Two of these, 200 a year, carry a load port's moving stage on a carriage that runs beneath the table, so each must pass through a table slot 10 mm wide and 172 mm long while it travels 100 mm along it. The carriage's top and the stage's underside lie 27 mm apart; M4 screws 44 mm apart along the slot come 8 mm in from below and 10 mm in from above, and midway between them a 3 mm sensor lead and, in one of the two, a 1.6 mm earth wire run down from stage to carriage. Each takes half of a tilt cylinder's 165 N and, as the cradle starts to rise from lying back under a full cassette, an estimated 5 N·m that tips the stage along the slot.

The slot leaves room for something thin and long, so the tongue is a flat bar standing on edge, 8 mm thick, 60 mm long and 27 mm high. It has 1 mm of clearance at each side of the slot and 6 mm at each end of the travel.

Its length lies in the direction of the tipping load. Over screws 44 mm apart, 5 N·m becomes about 114 N in each, and the section through their holes, with a modulus of 4400 mm³, sees 5000 / 4400 = 1.1 MPa. Aluminium 6061-T6 is ample, and the bar is milled flat.

Both long edges are tapped M4, which leaves 2 mm of metal beside each thread. The holes from above and below are blind, with nearly 5 mm of solid metal between their ends.

A 5 mm bore runs down the middle for the lead and the earth wire, which together need 4.6 mm. There they travel with the stage and cannot rub on the slot's edge.

The model, in build123d:

```python
"""Tongue. Rises from the carriage through the table to the stage base; a sensor's lead runs down its middle."""

from build123d import *

UP = (0, 0, 1)
DOWN = (0, 0, -1)
LEFT = (0, 1, 0)
BACK = (1, 0, 0)
PITCH = {3: 0.5, 4: 0.7, 5: 0.8, 6: 1, 8: 1.25, 10: 1.5}  # metric coarse threads
TABLE_T = 10
BLOCK_TOP = 13
CARRIAGE_TOP = -TABLE_T - BLOCK_TOP
TONGUE_L = 60
TONGUE_T = 8
TONGUE_PITCH = 44
LEAD_BORE = 5
DECK_Z = 4


def grid(middles, du, dv):
    return [(u + a, v + b) for u, v in middles for a in sorted({-du / 2, du / 2}) for b in sorted({-dv / 2, dv / 2})]


def on_z(z, pairs):
    return [(x, y, z) for x, y in pairs]


def facing(point, way, x_dir=None):
    """A place at the point with its z along the way."""
    return Location(Plane(point, x_dir or (LEFT if abs(Vector(way).X) == 1 else BACK), way))


def block(xs, ys, zs, mode=Mode.ADD):
    with Locations((min(xs), min(ys), min(zs))):
        Box(abs(xs[1] - xs[0]), abs(ys[1] - ys[0]), abs(zs[1] - zs[0]), align=Align.MIN, mode=mode)


def rounds(points, way, d, length, mode=Mode.ADD):
    with Locations(*[facing(p, way) for p in points]):
        Cylinder(d / 2, length, align=(Align.CENTER, Align.CENTER, Align.MIN), mode=mode)


def holes(points, way, d, depth):
    rounds(points, way, d, depth, Mode.SUBTRACT)


def blind_threads(points, way, m, engaged):
    """Tapped 1.5 pitches past the screw's tip, and drilled 1.5 further."""
    holes(points, way, m, engaged + 1.5 * PITCH[m])
    holes(points, way, m - PITCH[m], engaged + 3 * PITCH[m])


def span(middle, length):
    return middle - length / 2, middle + length / 2


high, ends = DECK_Z - CARRIAGE_TOP, grid([(0, 0)], TONGUE_PITCH, 0)
with BuildPart() as tongue:
    block(span(0, TONGUE_L), span(0, TONGUE_T), (0, high))
    blind_threads(on_z(0, ends), UP, 4, 8)
    blind_threads(on_z(high, ends), DOWN, 4, 10)
    holes([(0, 0, 0)], UP, LEAD_BORE, high)

result = tongue.part
```
